- Presses a steel ball up into the lip of its housing to lock it, and lets go when the knob is slackened.
- Datum: the ball's centre, z up, x toward the lock screw. Ball 13.5 mm across.
- Bore round the seat: 13.7 mm across at z = 0, opening downward by 0.6° a side. A groove 2.3 mm wide, on the side away from the screw, reaches 8.3 mm from the axis.
- Below: a greased zinc wedge, 11.8 mm wide. Its 40° face rises toward the screw through x = 4.2, z = -7.9 when locked. It moves along x.
- The floor under the wedge is at z = -14.5. The seat may sink 1 mm at most, so that it never leaves the wedge.
- Lift: 340 N.
- The seat must not turn in the bore.
- 200,000 a year; no service in use.

Acetal slides well on zinc and does not mark the ball, so the seat is one acetal moulding.

Its top is a spherical cup between 8 and 11.8 mm across. 340 N on that ring's 59 mm² of projected area is about 6 MPa. An 8 mm hole runs through the middle.

The underside is cut at 40° to lie flat on the wedge. That is well above the friction angles of greased faces, so the seat does not stick. On the side away from the screw a foot reaches down to z = -13.5, and lands on the floor after 1 mm.

The outside is 13.6 mm across at the top and follows the bore's 0.6° draft, with about 0.08 mm of play a side. A key 2 mm wide runs in the groove and keeps the ramp facing the screw. It ends 0.6 mm short of the groove's back, so the mould's gate can sit there and its vestige touches nothing.

The model, in CadQuery:

```python
"""Ball seat."""

from math import cos, radians, sin, tan
import cadquery as cq

DRAFT = 1
HUB_Z = 64.5
HUB_H = 15.5
BALL_Z = 102.5
HEAD_FOOT = -20
BALL_R = 6.75
BORE_DRAFT = 0.6
PLUG_H = 8
SEAT_R, SEAT_BORE_R, SEAT_TOP, SEAT_DROP = 6.8, 4, -3.3, 1  # it can sink this far, onto the plug that forms the floor under the wedge
SEAT_KEY_R, SEAT_KEY_W = 7.7, 2  # keeps its ramp toward the lock screw
RAMP = 40
WEDGE_TOP = -7.9
WEDGE_LAND = 0.8
LOCK_TIP = 5


def lean(height, angle=DRAFT):
    return height * tan(radians(angle))


def ramp():
    """The plane on which wedge and seat meet."""
    a = radians(RAMP)
    return cq.Plane(
        origin=(LOCK_TIP - WEDGE_LAND, 0, WEDGE_TOP),
        xDir=(cos(a), 0, sin(a)),
        normal=(-sin(a), 0, cos(a)),
    )


def seat_key(foot):
    """The seat's key, from the foot up to the top of the seat."""
    height = SEAT_TOP - foot
    spread = 2 * lean(height, BORE_DRAFT)
    return (
        cq.Workplane("XY", origin=(-SEAT_KEY_R + 1, 0, foot))
        .rect(2 + spread, SEAT_KEY_W + spread)
        .workplane(offset=height)
        .rect(2, SEAT_KEY_W)
        .loft()
    )


PLUG_RIM = BALL_Z + HEAD_FOOT - HUB_Z - HUB_H
PLUG_TOP = HEAD_FOOT - PLUG_RIM + PLUG_H

foot = PLUG_TOP + SEAT_DROP
seat = (  # a cup that stands on the wedge
    cq.Workplane("XZ")
    .polyline([
        (SEAT_BORE_R + lean(SEAT_TOP - foot), foot),
        (SEAT_R + lean(SEAT_TOP - foot, BORE_DRAFT), foot),
        (SEAT_R, SEAT_TOP),
        (SEAT_BORE_R, SEAT_TOP),
    ])
    .close()
    .revolve(360, (0, 0, 0), (0, 1, 0))
    .union(seat_key(foot))
    .cut(cq.Workplane(ramp()).rect(60, 60).extrude(-30))
    .cut(cq.Workplane("XY").sphere(BALL_R))
)

result = seat
```
